Each drive of a small robot hangs from one of these, between its gearbox and its wheel. Need: 3,000 a year, for indoor use.

Datum: the gearbox's flat outboard face, on the vertical line through its two mounting holes, at deck level.

- Gearbox holes: M3, at heights 11.75 and 29.25 mm. The gearbox's underside is 9.3 mm above the deck.
- Deck holes: M3, one 19.2 mm inboard on the centre line, two 10.6 mm inboard and 8 mm to either side.
- Wheel: its rim starts 4.4 mm outboard of the face and its tyre 3.7 mm. Screw heads must fit in between.
- A motor strap lies on the face, starting 7.2 mm ahead of the centre line, from 14.8 to 26.2 mm high. A lug there stands 1.7 mm proud.
- Load: 20 N upward at the tread, 14.4 mm outboard of the face and, like the axle, 20.4 mm behind the centre line.

The gap to the wheel leaves little room for thickness, so I use steel: 1.52 mm DC01, laser-cut with one bend, then tumbled and powder coated. At 3,000 a year this needs no die.

The foot turns inward under the gearbox, where there is room for nuts. The push acts 14.4 + 10.6 = 25 mm from the outer pair of foot screws, so the bending moment is 500 N·mm. Across the 24.4 mm foot less two 3.4 mm holes, that is 500/(17.6 × 1.52²/6) = 74 MPa. The push also acts 20.4 mm behind the centre line and twists the foot by 408 N·mm, which adds a shear of 3 × 408/(17.6 × 1.52²) = 30 MPa. Together they make √(74² + 3 × 30²) = 90 MPa, about two thirds of the 140 MPa yield of this steel.

The upright is waisted to 12 mm between the gearbox screws. At full width it would run into the strap and its lug. Its outboard face leaves 2.9 mm to the rim, enough for low screw heads. The foot's inner corners are cut off by 4 mm, and the top edge rises to a small peak between two shoulders.

The part in build123d (millimetres):

```python
"""Motor bracket."""

from build123d import *

M3_HOLE = 3.4
WHEEL_D = 61
AXLE_Z = WHEEL_D / 2
PLATE_Z, PLATE_T = 7, 3
DECK_Z = PLATE_Z + PLATE_T
MOUNT_PITCH = 17.5
BRACKET_T, BRACKET_BEND, BRACKET_HALF, BRACKET_FOOT, BRACKET_CORNER = 1.52, 1.5, 12.2, 23.6, 4
BRACKET_EDGE = [(12.2, 12.5), (6, 15), (6, 26), (12.2, 28.7), (12.2, 31.7), (7, 32), (2.5, 34)]
FOOT_HOLES = [(0, 19.2), (-8, 10.6), (8, 10.6)]


def row(count, pitch):
    """Evenly spaced offsets about zero."""
    return [(k - (count - 1) / 2) * pitch for k in range(count)]


def bent_section(foot, height, thickness, radius):
    """An L: the foot runs to -u on v = 0, the upright's inner face is u = 0."""
    with BuildSketch() as sketch:
        Polygon((-foot, 0), (thickness, 0), (thickness, height), (0, height), (0, thickness), (-foot, thickness), align=None)
        fillet(sketch.vertices().sort_by_distance((thickness, 0))[0], radius + thickness)
        fillet(sketch.vertices().sort_by_distance((0, thickness))[0], radius)
    return sketch.sketch


height = BRACKET_EDGE[-1][1]
with BuildPart() as bracket:
    extrude(Plane.YZ * bent_section(BRACKET_FOOT, height, BRACKET_T, BRACKET_BEND), BRACKET_HALF, both=True)
    # the upright is waisted to pass the motor strap and its lug
    with BuildSketch(Plane.XZ):
        Polygon((BRACKET_HALF, 0), *BRACKET_EDGE, *[(-x, z) for x, z in BRACKET_EDGE[::-1]], (-BRACKET_HALF, 0), align=None)
        with Locations(*[(0, AXLE_Z - DECK_Z + z) for z in row(2, MOUNT_PITCH)]):
            Circle(M3_HOLE / 2, mode=Mode.SUBTRACT)
    extrude(amount=BRACKET_FOOT, both=True, mode=Mode.INTERSECT)
    chamfer(bracket.edges().filter_by(Axis.Z).group_by(Axis.Y)[0], BRACKET_CORNER)
    with Locations(*[(x, -y) for x, y in FOOT_HOLES]):
        Hole(M3_HOLE / 2)

result = bracket.part
```
